A box beam on each side boom carries a turret on its front end. The turret's round flange, 470 mm across, lies on top of the beam. One of its 25 mm dowel holes lies on the beam's middle line, 165 mm ahead of the turret's axis; the dowel ends 5 mm above the flange's underside. The beam's side plates are 226 mm apart inside, and its floor lies 283 mm below the flange. Close the front end, with your outer face 165 mm ahead of the turret's axis. Two small gussets, 50 mm either side of the middle, will stand on that face and prop the flange's overhang.

With a 1.5 t load straight ahead, the turret presses down on the front end with about 126 kN.

The centre boom's head also needs a foot plate under a 160 mm square post, on which it rests in transport. Use one piece for both jobs if you can. Three to a rig, 90 a year.

The nose is a short wall that holds up the flange's front edge and keeps the beam's end square. It fills the opening exactly: 226 mm wide and 283 mm high, welded to sides, floor and flange. The weld under the flange stops on either side of the dowel hole, so that no bead stands in the dowel's way.

I take 12 mm S355. If the plate carried the whole 126 kN alone, the stress would be 126,000 / (226 × 12) = 46 MPa, and the beam's sides take part of it. At the top edge half the dowel hole takes 245 mm² off the bearing, which makes it 126,000 / (2,712 - 245) = 51 MPa. The low stress leaves room for the gussets, which push on the plate locally.

It has no holes, so the same blank laid flat also serves as the transport foot. There it reaches 33 mm past the 160 mm post on two sides and 61 mm on the other two, enough for a weld all round and a wider bearing.

The part in CadQuery (millimetres):

```python
"""Head beam nose."""

import cadquery as cq

SLEW_HEIGHT = 110
FLANGE_PLATE = 20
HEAD_PLATE = 12
SLEW_SEAT = SLEW_HEIGHT / 2 + FLANGE_PLATE  # from a slew drive's middle to the back of its flange
BEAM_WIDTH = 250
BEAM_BOTTOM = -320
SIDE_TURRET = (1310, 0, 50)

BEAM_INSIDE = BEAM_WIDTH / 2 - HEAD_PLATE


def make_head_beam_nose():
    """X points ahead from the middle of the plate's thickness, 159 mm ahead of the turret's axis; Z = 0 lies 25 mm above the flange's underside."""
    bottom = BEAM_BOTTOM + HEAD_PLATE
    top = SIDE_TURRET[2] - SLEW_SEAT
    return (
        cq.Workplane("XY")
        .box(HEAD_PLATE, 2 * BEAM_INSIDE, top - bottom)
        .translate((0, 0, (bottom + top) / 2))
    )


result = make_head_beam_nose()
```
